An operator steers a crane-hung vacuum lifter by this handle, with either hand and from either side, and may push 400 N on it anywhere. It is welded at its middle to a 40 mm wide seat on the end of the lifter's arm, and the seat can be cut to suit it; to one side it must also carry a 208 mm long holder for the hoist's pendant, loaded with 150 N, at a slant within the operator's reach. Rental use means knocks and gloves, and 150 a year are made.

Gloved hands want a round bar of about 27 mm, and 3/4 inch tube is 26.9 mm. One length of it, bent, gives a front bar and two side grips without a joint.

The handle is about 605 mm wide. Both ends return toward the lifter and turn up by 88 mm, which gives side grips and a slanted leg for the pendant holder.

The worst push is a level one at the bend where an end turns up, 295 mm from the edge of the seat: 400 N x 295 mm = 118 N m. With a 2 mm wall the tube's section modulus is 907 mm³, so the bending stress is 130 MPa. With some twist added, S355 still leaves a factor of more than 2.5 for knocks.

All bends have one centre-line radius, 54 mm, twice the tube's diameter. One mandrel tool makes them all. The ends are left open for standard tube plugs.

The model, in FreeCAD:

```python
"""Loop."""

import math
import FreeCAD as App
import Part
from FreeCAD import Vector

LOOP_D = 26.9
LOOP_WALL = 2
LOOP_R = 54
LOOP_HALF = [(0, 45, 0), (-26, 302, 0), (-170, 267, 0), (-222, 187, 88)]


def bent_path(corners, radius):
    """Straights through the corners, joined by bends of one radius."""
    corners = [Vector(*c) for c in corners]
    edges = []
    here = corners[0]
    for before, corner, after in zip(corners, corners[1:], corners[2:]):
        into, out = (corner - before).normalize(), (after - corner).normalize()
        half = into.getAngle(out) / 2
        reach = radius * math.tan(half)
        start, end = corner - into * reach, corner + out * reach
        middle = corner + (out - into).normalize() * (radius / math.cos(half) - radius)
        edges.append(Part.LineSegment(here, start).toShape())
        edges.append(Part.Arc(start, middle, end).toShape())
        here = end
    edges.append(Part.LineSegment(here, corners[-1]).toShape())
    return Part.Wire(edges)


def swept_circle(path, start, direction, radius):
    """Solid round bar along the path."""
    section = Part.Wire([Part.Circle(start, direction, radius).toShape()])
    return path.makePipeShell([section], True, False)


LOOP_CORNERS = [(x, -y, z) for x, y, z in LOOP_HALF[::-1]] + LOOP_HALF
corners = LOOP_CORNERS
radius = LOOP_R
diameter = LOOP_D
wall = LOOP_WALL

path = bent_path(corners, radius)
start = Vector(*corners[0])
direction = Vector(*corners[1]) - start
stock = swept_circle(path, start, direction, diameter / 2)
if wall:
    stock = stock.cut(swept_circle(path, start, direction, diameter / 2 - wall))

result = stock
Part.show(result)
```
